In a robot's forked pivots a ring on the 35 mm pin fills the 12 mm between the swinging link's face and the bearing's inner ring, and passes on the end screw's clamping force. A lip seal for 45 mm sits in the fork's cheek, 3 to 11 mm from the link's face, and runs on the ring. The seal is already in place when the ring is pushed in from the bearing's side. Motion is a slow swing in dust. Each robot has four, so 800 a year.

Assembly decides the shape: the ring has to open a seal lip that nobody can see or reach. Its leading 4 mm is a cone that falls from 45 to 41.5 mm, at about 24 degrees. Seal handbooks have a 45 mm shaft start at 41.5 mm or less; a shallower cone that starts at 43.4 mm is 1.9 mm too large there, so its edge can catch the relaxed lip and fold it unseen. Of the cone's length, 3 mm ends up in the gap between link and cheek and 1 mm in the seal. That is still well short of the lip, which runs some 9 mm from the link and so rests on the full cylinder.

The ring is 12 mm long with a 35.05 mm bore, which slides over the pin by hand; the end faces, not the bore, hold it once the screw is tight. The wall is 5 mm.

42CrMo4 is turned, hardened and ground, since the lip swings over the same short track all its life and dust would wear a groove into soft steel.

The model, in build123d:

```python
"""Fork ring."""

from collections import namedtuple
from build123d import *

SPIGOT_PLAY = 0.05
Pivot = namedtuple("Pivot", "bearing bore od wide cup shoulder abut rib seal eye cap cap_t circle screw screw_l count bolt bolt_l washer washer_t spigot")
MAIN = Pivot("32007", 35, 62, 18, 14, shoulder=41, abut=55, rib=8, seal=(45, 68, 8), eye=47, cap=90, cap_t=9, circle=76, screw=5, screw_l=16, count=6, bolt=12, bolt_l=110, washer=41, washer_t=8, spigot=22)
FORK_RING = 12
NOSE = (4, 1.75)  # length and depth of the lead-in cone, which starts at 41.5 for the seal's lip


def outline(*corners):
    """A face through corners (x, y) or (x, y, radius)."""
    face = Face(Wire.make_polygon([c[:2] for c in corners]))
    for x, y, radius in (c for c in corners if len(c) > 2):
        face = face.fillet_2d(radius, [face.vertices().sort_by_distance((x, y, 0))[0]])
    return face if face.normal_at().Z > 0 else -face


def turned(*corners):
    """The solid that corners (r, z) or (r, z, radius) sweep about z."""
    return Solid.revolve(Plane.XZ * outline(*corners), 360, Axis.Z)


def steps(start, *lengths, edge=0.5, hollow=False):
    """Corners (r, z) of a shaft, or of a bore, that runs up from start through lengths (d, end); its proud edges are chamfered."""
    sharp, z, way = [], start, -1 if hollow else 1
    for d, end in lengths:
        sharp += [(d / 2, z), (d / 2, end)]
        z = end
    corners = []
    for k, (r, z) in enumerate(sharp):
        beside = k + 1 if k % 2 else k - 1
        if 0 <= beside < len(sharp) and way * (r - sharp[beside][0]) < 0:
            corners.append((r, z))
        else:
            pair = [(r - way * edge, z), (r, z + (-edge if k % 2 else edge))]
            corners += pair[::-1] if k % 2 else pair
    return corners


def nosed(corners, long, deep):
    """A shaft's corners, with a lead-in cone in place of the last chamfer."""
    r, end = corners[-2][0], corners[-1][1]
    return [*corners[:-2], (r, end - long), (r - deep, end)]


def spun(corners):
    return turned((0, corners[0][1]), *corners, (0, corners[-1][1]))


def lathe_part(outside, bore=None):
    return spun(outside) - spun(bore) if bore else spun(outside)


def seal_ring_shape(p):
    """From the bearing's inner ring toward the link; its nose opens the seal's lip."""
    return nosed(steps(0, (p.seal[0], FORK_RING)), *NOSE), steps(0, (p.bore + SPIGOT_PLAY, FORK_RING), hollow=True)


with BuildPart() as ring:
    add(lathe_part(*seal_ring_shape(MAIN)))

result = ring.part
```
